Twelve motor cables and an earth wire pass up through the hollow slewing drive of a robot arm. This part stands still round them and keeps them away from the turning gear and its grease. Heights are from the underside of the fixed deck.

- Deck: 62 mm bore, 16 deep, open from below; four M5 threads on a 77 mm circle.
- Above it the drive's hollow parts turn at up to about 1,000 rpm, with a smallest bore of 63 mm.
- A lip seal for a 60 mm shaft runs on this part from 131 to 139, at up to 28 rpm.
- Over the seal is a 61 mm bore that ends at 148. Water can stand round it, and mustn't run down among the cables.
- Cable bundle 30 mm across, twisting 167° each way.
- No grease may leak past the deck.
- 300 a year.

A seal runs on the outside and cables rub on the inside, so the part must be round, smooth and hard-wearing. It is C45, turned from hollow bar and blackened. Under the seal that isn't enough: turning leaves a fine spiral that can carry grease past the lip, the steel has about 200 HB where 45 HRC is usual, and blackening doesn't stop rust where water stands. So the stem is hard-chromed from 125 up, which is harder than 45 HRC and doesn't rust. The chrome is 0.05 mm thick when finished, and the steel under it is turned 0.1 mm smaller in diameter. It runs on over the tip, so that the lip meets no edge of it. From 125 to 151 it is plunge-ground, which leaves no spiral, to 59.96 mm and Ra 0.2 to 0.8 µm.

The stem is 60 mm outside, which the seal sets, and 53 mm inside. That leaves a 3.5 mm wall, and a bore 23 mm wider than the bundle, so that it can twist. The gap to the turning 63 mm bore is 1.5 mm. The stem ends at 156, 8 above the rim where water may stand. Its tip tapers over 5 mm to 56 mm, to enter the seal's lip without cutting it. A taper over 3 mm to 57.6 mm would be too little: a 60 mm shaft is usually brought down to 56 mm for its seal, and here the tip meets the lip while the pilot at the foot is still below the deck and centres nothing. The taper and the rim at its end, which is 0.5 mm wide, are left free of burrs.

At the foot a 62 mm pilot centres the tube in the deck, with a groove for an O-ring of 2 mm cord that keeps the grease in. A 90 mm flange, 6 thick, takes four M5 screws from below, so the tube can go in after the drive above is in place. Both mouths of the bore are chamfered for the cables.

The model, in OpenSCAD, has the finished sizes:

```openscad
// Cable tube.

$fn = 180;
eps = 0.01;

FIT = 0.04;  // comes off every pilot
CLEAR = 5.5;  // M5
O_RING_CORD = 2;
TUBE_RING_Z = 7;
DECK_LOW = 60;
CABLE_TUBE_D = 60;
CABLE_TUBE_BORE = 53;
CABLE_TUBE_FLANGE = 90;
CABLE_TUBE_PCD = 77;
CABLE_TUBE_TOP = 216;

function shaft_r(d) = (d - FIT) / 2;

CABLE_TUBE_L = CABLE_TUBE_TOP - DECK_LOW;
CABLE_TUBE_T = 6;

// Finished sizes: the stem is hard-chromed from 125 up, and plunge-ground from 125 to 151, Ra 0.2 to 0.8; the taper enters the seal's lip
outside = [
    [CABLE_TUBE_FLANGE / 2, -CABLE_TUBE_T],
    [CABLE_TUBE_FLANGE / 2, 0],
    [shaft_r(CABLE_TUBE_D + 2), 0],
    [shaft_r(CABLE_TUBE_D + 2), 14],
    [shaft_r(CABLE_TUBE_D), 16],
    [shaft_r(CABLE_TUBE_D), CABLE_TUBE_L - 5],
    [CABLE_TUBE_D / 2 - 2, CABLE_TUBE_L]
];
bore = [
    [CABLE_TUBE_BORE / 2 + 1, CABLE_TUBE_L],
    [CABLE_TUBE_BORE / 2, CABLE_TUBE_L - 1],
    [CABLE_TUBE_BORE / 2, -CABLE_TUBE_T + 3],
    [CABLE_TUBE_BORE / 2 + 3, -CABLE_TUBE_T]
];

O_RING_DEPTH = 0.8 * O_RING_CORD;  // of its groove
O_RING_HALF = 0.65 * O_RING_CORD;

// Half the section of the groove
module o_ring_groove(d, z) {
    translate([d / 2 - O_RING_DEPTH, z - O_RING_HALF])
        square([2 * O_RING_DEPTH, 2 * O_RING_HALF]);
}

module screws() {
    for (angle = [45 : 90 : 315])
        rotate([0, 0, angle])
            translate([CABLE_TUBE_PCD / 2, 0, -CABLE_TUBE_T - eps])
                cylinder(d = CLEAR, h = CABLE_TUBE_T + 2 * eps);
}

difference() {
    rotate_extrude()
        difference() {
            polygon(concat(outside, bore));
            o_ring_groove(CABLE_TUBE_D + 2, TUBE_RING_Z);
        }
    screws();
}
```
